- Cap over the motor that sticks out of a gear case on the front of a toy's turret. It keeps the motor in its seat and fingers off its terminals.
- Datum: the motor's axis, with z = 0 on the case's front face and +z outward; x to the turret's left, y up.
- Motor: can 20 mm wide, 15 mm high between flats, ending at z = 22.2. Behind it stand a bearing boss, 8 mm across and 1.8 high, and two solder tags at x = ±7, 1.6 high, with a capacitor.
- Leads: two of 0.9 mm, from a 2.5 mm hole in the case at (10.9, −6.7).
- Case: pilots for 2.2 mm tapping screws at (9.2, 9.7) and (−13.9, −4.3), 4.5 mm deep.
- Children handle it; 100,000 a year.

A motor of this kind may be pressed only on its end cap, not on its boss or tags. So a collar inside the nose, 10.5 mm across with an 8.4 mm bore, ends 0.1 mm from the cap. Round it, 2.4 mm of depth is left for tags, solder and capacitor. A low dome closes the bore from outside.

The shell follows the can with 0.4 mm of room at the mouth, which the draft narrows to 0.19 mm at the can's end. Its walls are near 1.3 mm, but only 0.95 mm at the shoulders, where the can's flats meet its round sides. A side duct takes the leads from the case's hole to the rear. It is open toward the can, so they may touch it, but the room round the can is too narrow for them to slip into.

The two screws stand beside the shell, in tubes 11.6 mm long that carry their heads. A 16 mm screw then reaches 4.4 mm into the 4.5 mm pilot. Its point takes about 1.8 mm of that, which leaves 2.6 mm of full thread. That shears π × 1.95 × 2.6 = 16 mm² of ABS, so at 20 MPa each screw holds some 320 N, well over a child's pull.

ABS, injection moulded and drawn straight off along z. All deep faces have 0.55° of draft, and the inside corners are rounded.

The part in build123d (millimetres):

```python
"""Elevator nose. The cap over the elevator's motor, with a duct for its leads.

Drawn in the turret's own front view: the brief's datum lies at (-4, 155.3, 55) here, and the axes point the same ways.
"""

import math
from build123d import *

WALL = 1.6
DRAFT = 1
DEEP_DRAFT = 0.55       # degrees, on shell, duct, tubes, rooms and bores
COVE = WALL / 2         # radius of the inside corners between walls
CLEAR = 2.4
MOTORS = {"260": (24, 24, 27, 6.2, 1.6, 2, 8, 2), "130": (20, 15, 25, 6.2, 1.6, 2, 8, 1.8), "030": (15.5, 12, 18.6, 4.8, 1.2, 1.5, 4.8, 1)}
TAG_ROOM = 2.4
CAN_GAP = 0.4
LIFT_MOTOR, LIFT_FACE = (-4, 155.3), 52.2
CASE_FRONT = 55
NOSE_END, NOSE_BOX, NOSE_ROUND, NOSE_DOME = 81, (23.2, 15), 18.4, (13, 3)
NOSE_SCREWS, NOSE_TUBE = [(5.2, 165), (-17.9, 151)], 11.6
CASE_LEADS = (6.9, 148.6)
SUB = Mode.SUBTRACT


def polar(r, angle, centre=(0, 0)):
    return centre[0] + r * math.cos(math.radians(angle)), centre[1] + r * math.sin(math.radians(angle))


def spin(at, turn, z=0):
    return Pos(*at, z) * Rot(0, 0, turn)


def bearing(a, b):
    return math.degrees(math.atan2(b[1] - a[1], b[0] - a[0]))


def set_in(points, inset):
    """For each corner, counterclockwise: its place when set in by inset, the point as given, the ways in and out, and the turn."""
    if sum(a[0] * b[1] - a[1] * b[0] for a, b in zip(points, points[1:] + points[:1])) < 0:
        points = points[::-1]
    corners = [Vector(p[0], p[1]) for p in points]
    for k, (corner, point) in enumerate(zip(corners, points)):
        come, go = (corner - corners[k - 1]).normalized(), (corners[(k + 1) % len(corners)] - corner).normalized()
        turn = math.atan2(come.cross(go).Z, come.dot(go))
        yield corner + Vector(0, 0, 1).cross(come + go).normalized() * (inset / math.cos(turn / 2)), point, come, go, turn


def outline(points, inset=0, least=0.3):
    """A face through corners (x, y) or (x, y, radius), set in by inset; no radius shrinks under least."""
    stops, edges = [], []
    for corner, point, come, go, turn in set_in(points, inset):
        left = Vector(0, 0, 1).cross(come + go).normalized()
        radius = max(point[2] - inset * math.copysign(1, turn), least) if len(point) > 2 else 0
        reach = radius * abs(math.tan(turn / 2))
        crown = corner + left * math.copysign(radius / math.cos(turn / 2) - radius, turn)
        stops.append((corner - come * reach, crown if radius else None, corner + go * reach))
    for (start, crown, end), (following, _, _) in zip(stops, stops[1:] + stops[:1]):
        edges += [Edge.make_three_point_arc(start, crown, end)] if crown is not None else []
        edges.append(Edge.make_line(end, following))
    return Face(Wire(edges))


def block(x0, x1, y0, y1, radius=0):
    return outline([(x, y, radius) if radius else (x, y) for x, y in ((x0, y0), (x1, y0), (x1, y1), (x0, y1))])


def discs(points, d):
    return [Pos(*p) * Face(Wire.make_circle(d / 2)) for p in points]


def disc(d, at=(0, 0)):
    return discs([at], d)[0]


def bar(a, b, width):
    """A face with round ends about a and b."""
    way, r = bearing(a, b), width / 2
    arcs = [Edge.make_three_point_arc(*(polar(r, way + start + step, end) for step in (0, 90, 180))) for end, start in ((b, -90), (a, 90))]
    return Face(Wire([arcs[0], Edge.make_line(arcs[0] @ 1, arcs[1] @ 0), arcs[1], Edge.make_line(arcs[1] @ 1, arcs[0] @ 0)]))


def prism(face, z0, z1, draft=DRAFT, on=Plane.XY):
    """The face extruded from z0 to z1, narrowing toward z1 by the draft."""
    solid = extrude(face, abs(z1 - z0), dir=(0, 0, 1), taper=draft, mode=Mode.PRIVATE).solid()
    return on.location * Pos(0, 0, z0) * (solid if z1 > z0 else solid.mirror(Plane.XY))


def pad(faces, z0, z1, draft=DRAFT, on=Plane.XY, mode=Mode.ADD):
    """Adds a drafted extrusion of each face to the piece being built."""
    add([prism(face, z0, z1, draft, on) for face in (faces if isinstance(faces, list) else [faces])], mode=mode)


def pocket(faces, mouth, floor, draft=DRAFT, on=Plane.XY):
    pad(faces, mouth, floor, draft, on, SUB)


def coved(room, mouth, radius=COVE):
    """A room that is to be cut out of a piece, with its sharp corners rounded but for the rim at the height mouth."""
    def sharp(edge):
        middle = edge @ 0.5
        sides = [face.normal_at(middle) for face in room.faces() if any(edge.is_same(other) for other in face.edges())]
        fold = sides[0] - sides[-1]
        return abs(middle.Z - mouth) > 0.01 and sides[0].get_angle(sides[-1]) > 55 and not room.is_inside(middle + fold.normalized() * 0.05)

    return room.fillet(radius, [edge for edge in room.edges() if sharp(edge)])


def bores(points, d, mouth, floor, on=Plane.XY):
    """Deep holes, d across at the mouth, that narrow with their core pins."""
    pocket(discs(points, d), mouth, floor, DEEP_DRAFT, on)


def dome(d, height, sunk=0.6):
    """A round head on z = 0 with a foot that is sunk into what carries it."""
    r = d / 2
    ball = (r * r + height * height) / (2 * height)
    half = math.asin(r / ball) / 2
    crown = Edge.make_three_point_arc((r, 0, 0), (ball * math.sin(half), 0, height - ball * (1 - math.cos(half))), (0, 0, height))
    rest = [(0, 0, height), (0, 0, -sunk), (r, 0, -sunk), (r, 0, 0)]
    return Solid.revolve(Face(Wire([crown, *(Edge.make_line(a, b) for a, b in zip(rest, rest[1:]))])), 360, Axis.Z)


def can(size, gap=0.0):
    """A motor's section, with its flats toward X."""
    across, flats = MOTORS[size][:2]
    return disc(across + 2 * gap) if flats == across else (disc(across + 2 * gap) & block(-flats / 2 - gap, flats / 2 + gap, -across, across)).faces()[0]


def lift_motor(gap):
    return spin(LIFT_MOTOR, 90) * can("130", gap)


seat, at, (u, v) = LIFT_FACE + MOTORS["130"][2] + 0.1, Pos(*LIFT_MOTOR), CASE_LEADS
with BuildPart() as nose:
    pad(at * block(-NOSE_BOX[0] / 2, NOSE_BOX[0] / 2, -NOSE_BOX[1] / 2, NOSE_BOX[1] / 2, 0.8), CASE_FRONT, NOSE_END, DEEP_DRAFT)
    pad(at * (disc(NOSE_BOX[0] - 0.5) & block(-12, 12, -NOSE_ROUND / 2, NOSE_ROUND / 2)), CASE_FRONT, NOSE_END, DEEP_DRAFT)
    pad(block(u - 7, u + 2.4, v - 2.4, v + 2.5, 0.6), CASE_FRONT, NOSE_END - 0.3, DEEP_DRAFT)
    add(Pos(*LIFT_MOTOR, NOSE_END) * dome(*NOSE_DOME))
    pad([bar(p, polar(2, bearing(p, LIFT_MOTOR), p), 5) for p in NOSE_SCREWS], CASE_FRONT, CASE_FRONT + NOSE_TUBE, DEEP_DRAFT)
    # A collar bears on the motor's end cap; round it is room for tags, joints and capacitor
    room = prism(lift_motor(CAN_GAP), CASE_FRONT, seat + TAG_ROOM, DEEP_DRAFT) - prism(disc(MOTORS["130"][6] + 2.5, LIFT_MOTOR), NOSE_END, seat, 0)
    add(coved(room.solid(), CASE_FRONT, 0.65), mode=SUB)
    add(coved(prism(block(u - 6, u + 1.1, v - 1.1, v + 1.3), CASE_FRONT, seat + TAG_ROOM - 0.1, DEEP_DRAFT), CASE_FRONT, 0.65), mode=SUB)
    add(coved(prism(disc(MOTORS["130"][6] + 0.4, LIFT_MOTOR), seat, NOSE_END + 0.4, DEEP_DRAFT), seat), mode=SUB)
    bores(NOSE_SCREWS, CLEAR + 0.2, CASE_FRONT, CASE_FRONT + NOSE_TUBE)

result = nose.part
```
